Design the insulating end segment of a switch's rotor; 40,000 a year. Datum: the pole's mid-plane, outward positive, in mm.
- Two copper blades, 20 wide, cross the axis, one each side of the mid-plane. Each needs the room from 1.5 to 8.3 for itself and its spring.
- Inward, the next segment's key, 12 thick and 36 across, reaches from -34 to -16.2, flats parallel to the blades.
- Housing bores: 36.4 up to a shoulder at 16.2, then 29.4 to 24.
- A cam sits from 24.2 to 36.3. Its bore is 29.3 with two flats 24.3 apart, facing along the blades.
- A bracket at 36.5 has a 26 hole.
- A sleeve starts at 42.1. Its socket is a cross, arms 8.3 wide in a 24.3 circle, 23 deep. The sleeve's four corners between the arms are rounded to 2.

At the stops, 40 N·m can pass between any two of sleeve, cam and key. The blades are live at 690 V, the cam is earthed: 12.5 creepage.

Everything that crosses this segment runs square to its axis, so I compression mould it in SMC with the halves leaving along the blades. The two blade windows, 20.3 mm wide, then form without side cores, and a 3 mm web stays between them.

The drum is 36 mm and the journal 29 mm, each with 0.4 mm play in its bore. Both shoulders lean slightly for draft. The inner end is slotted 12.3 mm wide for the key. Two flats 24 mm apart drive the cam.

Outside the bracket the shaft becomes a cross, 24 mm over 8 mm arms, and goes 16 mm into the sleeve. At 40 N·m it sees about 47 MPa in shear, so it needs a proof test. That figure is for the arms: in sharp inner corners between them the stress would be far above it, so all four have a 2 mm radius, which the sleeve's rounded corners clear by 0.2 mm. Even so, the corners see about twice the arms' figure (1 + arm / 4 radii = 1 + 8/8), and the proof test has to show that they hold. The thick journal is cored from both sides to a 6 mm web, to keep the walls more even. From the spring's room to the cam there are 16 mm along the axis, and about 18 mm along the surface.

The part in CadQuery (millimetres):

```python
"""Outer rotor."""

from math import radians, tan
import cadquery as cq

PITCH = 50
DRAFT = 0.6
HALF_LENGTH = 86.5
SEAT = 0.3
WELL_D = 12.5
END = HALF_LENGTH - PITCH  # from an outer pole to its bracket
DRUM_D, DRUM_END, CROSS_D, CROSS_ARM, CROSS_FROM, SHAFT_END = 36, 16, 24, 8, 42, 58
CROSS_R = 2  # in the inner corners of the cross; the sleeve's corners are rounded to suit
JOURNAL_D, DOG, BLADE_ROOM = 29, 12, 8.3
BLADE_W = 20
PEG_H = 1.5
WEB = 2 * PEG_H  # the wall between the two blade windows; PEG_H is half of it
GAP = 0.2  # end play at each end of each rotor segment


def slant(depth):
    return abs(depth) * tan(radians(DRAFT))


def across(body, z0, z1, y0, y1, x=0, corner=0):
    """Cuts a pocket in from both sides of a rotor, of this size at +-x and wider outward.
    Corner is the radius along the floor's two edges that run with the shaft."""
    depth = DRUM_D / 2 + 1 - x
    for way in (1, -1):
        mouth = cq.Plane((way * (x + depth), (y0 + y1) / 2, (z0 + z1) / 2), (0, 0, 1), (-way, 0, 0))
        pocket = (
            cq.Workplane(mouth)
            .rect(z1 - z0 + 2 * slant(depth), y1 - y0 + 2 * slant(depth))
            .extrude(depth, taper=DRAFT)
        )
        if corner:
            floor = pocket.faces("<X" if way > 0 else ">X")
            pocket = floor.edges("<Y or >Y").fillet(corner)
        body = body.cut(pocket)
    return body


def drum(steps):
    """A rotor's body from (radius, z), with a window for each blade. Its shoulders lean, for draft."""
    body = cq.Workplane("XZ").polyline(steps).close().revolve(360, (0, 0, 0), (0, 1, 0))
    for z0, z1 in ((WEB / 2, BLADE_ROOM), (-BLADE_ROOM, -WEB / 2)):
        body = across(body, z0, z1, -(BLADE_W + SEAT) / 2, (BLADE_W + SEAT) / 2)
    return body


r, journal, cross, tip = DRUM_D / 2, JOURNAL_D / 2, CROSS_D / 2, PITCH - DRUM_END - GAP
rotor = drum([(0, -tip), (r, 0.5 - tip), (r, DRUM_END - 0.1), (journal, DRUM_END), (journal, END - 1.1), (cross, END - 1),
              (cross, SHAFT_END - 1.3), (cross - 1, SHAFT_END - 0.3), (0, SHAFT_END)])
rotor = across(rotor, -PITCH, -DRUM_END, -(DOG + SEAT) / 2, (DOG + SEAT) / 2)  # slot for the next segment's key
rotor = across(rotor, DRUM_END - 2, END - 3, -4, 4, x=3)  # cored out
flats = (  # flats for the cam
    cq.Workplane("XY", origin=(0, 0, END - WELL_D - 0.7))
    .rarray(CROSS_D + 10, 1, 2, 1)
    .rect(10, DRUM_D)
    .extrude(WELL_D)
)
rotor = rotor.cut(flats)
rotor = across(rotor, CROSS_FROM, SHAFT_END + 1, CROSS_ARM / 2, CROSS_D, x=CROSS_ARM / 2, corner=CROSS_R)
rotor = across(rotor, CROSS_FROM, SHAFT_END + 1, -CROSS_D, -CROSS_ARM / 2, x=CROSS_ARM / 2, corner=CROSS_R)

result = rotor
```
